- Frame under a robot vacuum's roller: it keeps the roller's idle end in place and comes off by hand for cleaning.
- Datum: floor under the roller's axis; X along it, Y to the rear.
- Roller: 40 mm across, axis 19 mm up, from X −76 to 70.
- End block to be held: 18 mm square on the axis, from X −77 to −88.
- Roller housing: underside 5 mm up, sides at Y ±23.5. Ledges 1.2 mm deep at X ±52 on both sides have their tops 18 mm up. Suction mouth, at its lower edge, X ±30.3, Y 17.7 to 30.3.
- A rubber wiper is glued underneath, from Y 15.5 to 20.5.
- Room ahead: to Y −41 within X ±69, elsewhere to Y −31.
- The housing floats, and must be lifted over sills of 8 mm by this part; a few newtons.
- Dust, hair, grit. 60,000 a year.

The guard slides over sills and is pulled off often, so I use ABS, which is tough and suits snap arms. It is a 2 mm plate, 3 mm above the floor, with an opening of 147 × 31 mm that clears the roller all round.

Ahead of it a ramp rises at 30° over 11 mm. Its front edge is 9.3 mm up, so an 8 mm sill slides under and lifts the housing.

Four arms, 10 mm wide and 13 mm long, hook over the ledges by 0.6 mm. Bending one that far strains it by 1.5 × 0.6 × 1.6 / 13² = 0.9 %, which ABS stands many times. The barbs slope at 45°, so a firm pull frees them. Windows under them let the core form them without slides.

Two ribs carry the end block from below and a tongue stops it endways. A low strip locates the guard in the suction mouth, but only front to back. With the strip alone the guard could slide 1.5 mm endways, and its opening clears the roller's ends by only 0.5 mm, so the two could rub. A rib 3 mm high therefore stands at each end of the mouth, from Y 22 to 27, with its outer face at X ±30.1, which leaves a slide of 0.2 mm either way.

The model, in CadQuery:

```python
"""Roller guard. The origin lies on the floor, 15 mm behind the roller's axis: the brief's Y is y + 15."""

import math
import cadquery as cq

WALL = 2
DRAFT = 0.6
PLAY = 0.2
SHUT_OFF = 3.5  # the lean of an edge along which cavity and core shut on each other
CATCH_T = 1.4
CATCH_W = 10
BARB = 0.6
ROLLER_Y = -15
ROLLER_Z = 19
ROLLER_X = (-76, 70)
CHAMBER_R, CHAMBER_X, CHAMBER_Z, END_BLOCK = 21.5, (-85, 75), 5, 18
FRAME_PIVOT = (-70, 17)
MOUTH = (-30, 30, 3, 15)
GUARD_CATCHES, LEDGE, GUARD_Y = (-52, 52), 1.2, -43
GUARD_LIP, GUARD_SLOPE = (68, 11), 30  # half width and length of the ramp that lifts the roller over a sill


def tan(angle):
    return math.tan(math.radians(angle))


def block(x0, x1, y0, y1, z0, z1, draft=DRAFT):
    """The rectangle at z0, drawn up to z1 and narrowing on the way."""
    return (
        cq.Workplane("XY", origin=((x0 + x1) / 2, (y0 + y1) / 2, z0))
        .rect(x1 - x0, y1 - y0)
        .extrude(z1 - z0, taper=draft)
    )


def catch_taper(long):
    """The width of a snap arm along its length. Its edges lean, as does the steel that shuts along them."""
    x, y = 6 + WALL * tan(SHUT_OFF), CATCH_W / 2 + WALL * tan(SHUT_OFF)
    return block(-x, x, -y, y, -WALL, long + 4, SHUT_OFF)


def catch_window(long):
    """How far the window under a barb reaches ahead of the arm."""
    return BARB + PLAY + (long + BARB) * tan(SHUT_OFF)


def catch(long):
    """A snap arm whose barb hooks over a ledge with a 45 degree face, so that a firm pull frees it, and the window under the barb.

    The arm's inner face is at the origin; the barb points along x.
    """
    tip = BARB + PLAY
    lean = long * tan(DRAFT)
    side = [
        (-CATCH_T - 0.2 - lean, -0.5),
        (-lean, -0.5),
        (-lean, 0),
        (0, long - PLAY),
        (tip, long + BARB),
        (tip, long + BARB + 0.4),
        (-0.5, long + 3.4),
        (-CATCH_T + 0.1, long + 3.4),
    ]
    arm = cq.Workplane("XZ").polyline(side).close().extrude(CATCH_W / 2, both=True).intersect(catch_taper(long))
    window = block(-lean, catch_window(long), -CATCH_W / 2, CATCH_W / 2, -WALL, 0, 0)
    return arm, window


LEDGES = [(x, ROLLER_Y + side * (CHAMBER_R + WALL), side) for x in GUARD_CATCHES for side in (1, -1)]
LEDGE_Z = FRAME_PIVOT[1] + 1


def guard_lip():
    """The ramp ahead of the guard."""
    half, long = GUARD_LIP
    z0, rise = CHAMBER_Z - WALL, long * tan(GUARD_SLOPE)
    top = z0 + rise + tan(GUARD_SLOPE)
    side = [
        (GUARD_Y, z0),
        (GUARD_Y - long - 1, top),
        (GUARD_Y - long - 1, top + WALL),
        (GUARD_Y, z0 + WALL),
        (GUARD_Y + 1, z0 + WALL),
        (GUARD_Y + 1, z0),
    ]
    return (
        cq.Workplane("YZ")
        .polyline(side)
        .close()
        .extrude(half + 1, both=True)
        .intersect(block(-half, half, GUARD_Y - long, GUARD_Y + 2, z0, z0 + rise + 4))
    )


def make_roller_guard():
    z0, x0, x1 = CHAMBER_Z - WALL, ROLLER_X[0] - 14.5, CHAMBER_X[1]
    guard = block(x0, x1, GUARD_Y, MOUTH[3] + 3, z0, CHAMBER_Z, 0).edges("|Z").fillet(4)
    guard = guard.union(guard_lip())
    opening = block(ROLLER_X[0] - 0.5, ROLLER_X[1] + 0.5, ROLLER_Y - 16, ROLLER_Y + 14.8, z0, CHAMBER_Z, 0)
    guard = guard.cut(opening.edges("|Z").fillet(2))

    # keeps the end cap in
    guard = guard.union(block(x0 + 0.4, x0 + 2.2, ROLLER_Y - 8, ROLLER_Y + 8, CHAMBER_Z, ROLLER_Z - 4))
    for y in (ROLLER_Y - 5, ROLLER_Y + 5):
        guard = guard.union(block(x0 + 1, CHAMBER_X[0] + 2, y - 0.8, y + 0.8, CHAMBER_Z, ROLLER_Z - END_BLOCK / 2))

    # locates in the mouth
    guard = guard.union(block(MOUTH[0] + 3, MOUTH[1] - 3, MOUTH[3] - 1.6, MOUTH[3] - 0.1, CHAMBER_Z, CHAMBER_Z + 3, 0))
    # keep it from sliding endways against the roller
    for x in (MOUTH[0] + 0.65, MOUTH[1] - 0.65):
        guard = guard.union(block(x - 0.75, x + 0.75, MOUTH[2] + 4, MOUTH[3] - 3, CHAMBER_Z, CHAMBER_Z + 3))

    arm, window = catch(LEDGE_Z - CHAMBER_Z)
    for x, y, side in LEDGES:
        at = (x, y + side * (LEDGE + PLAY), CHAMBER_Z)
        guard = guard.union(arm.rotate((0, 0, 0), (0, 0, 1), -90 * side).translate(at))
        guard = guard.cut(window.rotate((0, 0, 0), (0, 0, 1), -90 * side).translate(at))
    return guard


result = make_roller_guard()
```
